On top of a gate valve's cast-steel yoke, this part holds the turning stem nut and carries the actuator's adapter. Heights are from the yoke's top, which is at least 58 mm across and has a 32 mm bore. The valve's 20 mm stem rises through the middle. The nut's 35 mm foot starts at 5 and needs guiding; a thrust bearing, 52 mm outside and 12 high, stands at 19, the nut's 48 mm collar follows, and a second such bearing ends at 53. A screwed retainer, M68 × 1.5 and 13 mm high, closes down on it. The adapter sits at 71 with a 70 mm spigot, 3 mm long, and four M12 studs on a 104 mm circle. The nut thrusts 24 kN either way, and the actuator reacts 50 N m. Yearly need: 2,000, for outdoor use.

The cup must become one with a cast-steel yoke, so it is cast in steel too and welded on. A bolted joint would need a second flange. Sand casting suits 2,000 a year, and all fits are then turned.

A 31.9 mm pilot centres the cup in the yoke's bore. Its foot is 65 mm across and slopes out to 85 mm, which leaves the weld bead room.

Inside, the bores widen upward, so everything drops in from above: 35 mm to guide the nut, 53 mm round the bearings, the M68 thread, and 70 mm for the spigot. Opening loads press on the floor at 19 mm, closing loads on the retainer's thread. A 68.6 mm relief at its foot lets the threading tool run out.

The top flange is 133 mm across and 25 thick, tapped right through for the studs.

The part in FreeCAD (millimetres):

```python
"""Bearing cup."""

from math import cos, radians, sin

import FreeCAD as App
import Part
from FreeCAD import Vector

BOX_D = 32
CUP_D, CUP_H, DRIVE_D, DRIVE_T, DRIVE_PCD, SPIGOT_D, SPIGOT_H = 85, 71, 133, 25, 104, 70, 3
CUP_FLOOR = 19
NUT_FOOT = 5
CUP_STEP = 51
RETAINER_D = 68
NUT_D = 35
B51107 = (35, 52, 12)


def polar(r, angle):
    return r * cos(radians(angle)), r * sin(radians(angle))


def bolt_circle(d, n=4, first=45):
    return [polar(d / 2, first + 360 * k / n) for k in range(n)]


def turned(outside, inside):
    """A round piece from its outside and its bore, both listed upward."""
    points = [Vector(r, 0, z) for r, z in outside + inside[::-1]]
    profile = Part.Face(Part.makePolygon(points + points[:1]))
    return profile.revolve(Vector(0, 0, 0), Vector(0, 0, 1), 360)


CUP_OUT = [(BOX_D / 2 - 0.6, -4), (BOX_D / 2 - 0.05, -3.5), (BOX_D / 2 - 0.05, 0), (CUP_D / 2 - 10, 0), (CUP_D / 2, 8), (CUP_D / 2, CUP_H - DRIVE_T),
           (DRIVE_D / 2 - 3, CUP_H - DRIVE_T), (DRIVE_D / 2, CUP_H - DRIVE_T + 3), (DRIVE_D / 2, CUP_H - 1), (DRIVE_D / 2 - 1, CUP_H)]
CUP_IN = [(11, -4), (11, NUT_FOOT - 1), (NUT_D / 2, NUT_FOOT - 1), (NUT_D / 2, CUP_FLOOR), (B51107[1] / 2 + 0.5, CUP_FLOOR), (B51107[1] / 2 + 0.5, CUP_STEP),
          (RETAINER_D / 2 + 0.3, CUP_STEP), (RETAINER_D / 2 + 0.3, CUP_STEP + 4.15),  # thread relief
          (RETAINER_D / 2, CUP_STEP + 4.15), (RETAINER_D / 2, CUP_H - SPIGOT_H - 1), (SPIGOT_D / 2, CUP_H - SPIGOT_H - 1), (SPIGOT_D / 2, CUP_H)]

cup = turned(CUP_OUT, CUP_IN)

# corner between the cup's wall and the drive flange
corner = [e for e in cup.Edges
          if isinstance(e.Curve, Part.Circle)
          and abs(e.Curve.Radius - CUP_D / 2) < 1e-4
          and abs(e.Curve.Center.z - (CUP_H - DRIVE_T)) < 1e-4]
cup = cup.makeFillet(4, corner)

bolts = [Part.makeCylinder(12 / 2, DRIVE_T + 1, Vector(x, y, CUP_H - DRIVE_T - 1))
         for x, y in bolt_circle(DRIVE_PCD)]
cup = cup.cut(bolts)

result = cup
Part.show(result)
```
